Two rings of coils, one near each end of a levitated pump shaft, measure its sideways position on two axes; each needs a magnetic core with eight poles, fed by an oscillator well above the shaft's 608 Hz. The core surrounds a target 39.6 mm across and 8 mm long with a 0.3 mm gap, and sits in an 84 mm aluminium bore that it must not work loose from at 80 °C, against a spacer ring of 79 mm inside diameter. With angles from one common mark, a 3 mm aligning rod passes at 37.5 mm radius and 22.5°, and at the lower core the leads of other coils pass at 135° and 225°; the shaft can shift 0.15 mm endways, and 1,200 cores are needed a year, besides 1,200 eight-pole cores for bearing magnets in the same bore that could share its tooling.

A fast alternating field drives eddy currents in solid iron, so the core is a bonded stack of 0.2 mm electrical steel, 25 sheets for 5 mm. Stamping suits the quantity, and the outline, with poles 9 mm wide, is one that the bearing magnets can use too, which saves a tool.

The target overhangs the stack by 1.5 mm at each end. A 0.15 mm endways shift therefore leaves the poles fully covered and does not read as sideways movement.

Outside, the stack is 0.048 mm larger in radius than the bore. At 80 °C aluminium outgrows steel by 11.5e-6 × 60 × 42 = 0.029 mm, so it stays tight.

Two slots, 13 x 4.5 mm, let the leads through the 10 mm yoke. They reach 39.2 mm radius, just inside the spacer, so the wires run straight down. The 3.1 mm rod hole lies behind a pole and lines the measuring axes up.

The part in FreeCAD (millimetres):

```python
"""Sensor core."""

import FreeCAD as App
import Part
from FreeCAD import Vector

PLAY = 0.05
CORE_SHRINK = 0.048
AIR_GAP = 0.3
TARGET_R = 19.8
SENSOR_L = 8
OVERHANG = 1.5  # of a target beyond each face of its core
CORE_R = 42
YOKE_R = 32
POLE_W = 9
KEY_PLACE = App.Rotation(Vector(0, 0, 1), 22.5).multVec(Vector(37.5, 0, 0))
KEY_D = 3
DUCT_R = 36.75
DUCT_L = 13
DUCT_W = 4.5
SIGNAL_ANGLE = 135
POWER_ANGLE = 225
target = SENSOR_L
poles = 8
width = POLE_W
yoke = YOKE_R
height = target - 2 * OVERHANG

stack = Part.makeCylinder(CORE_R + CORE_SHRINK, height).cut(Part.makeCylinder(yoke, height))
pole = Part.makeBox(yoke + 0.5, width, height, Vector(0, -width / 2, 0))
stack = stack.multiFuse(
    [pole.rotated(Vector(), Vector(0, 0, 1), (i + 0.5) * 360 / poles) for i in range(poles)]
).removeSplitter()
stack = stack.cut(Part.makeCylinder(TARGET_R + AIR_GAP, height))

r = DUCT_W / 2
h = (DUCT_L - DUCT_W) / 2
a = Vector(DUCT_R + r, -h, 0)
b = Vector(DUCT_R + r, h, 0)
c = Vector(DUCT_R - r, h, 0)
d = Vector(DUCT_R - r, -h, 0)
outline = Part.Wire([
    Part.LineSegment(a, b).toShape(),
    Part.Arc(b, Vector(DUCT_R, h + r, 0), c).toShape(),
    Part.LineSegment(c, d).toShape(),
    Part.Arc(d, Vector(DUCT_R, -h - r, 0), a).toShape(),
])
duct = Part.Face(outline).extrude(Vector(0, 0, height))
for angle in (SIGNAL_ANGLE, POWER_ANGLE):
    stack = stack.cut(duct.rotated(Vector(), Vector(0, 0, 1), angle))

stack = stack.cut(Part.makeCylinder(KEY_D / 2 + PLAY, height, KEY_PLACE))

result = stack.removeSplitter()
Part.show(result)
```
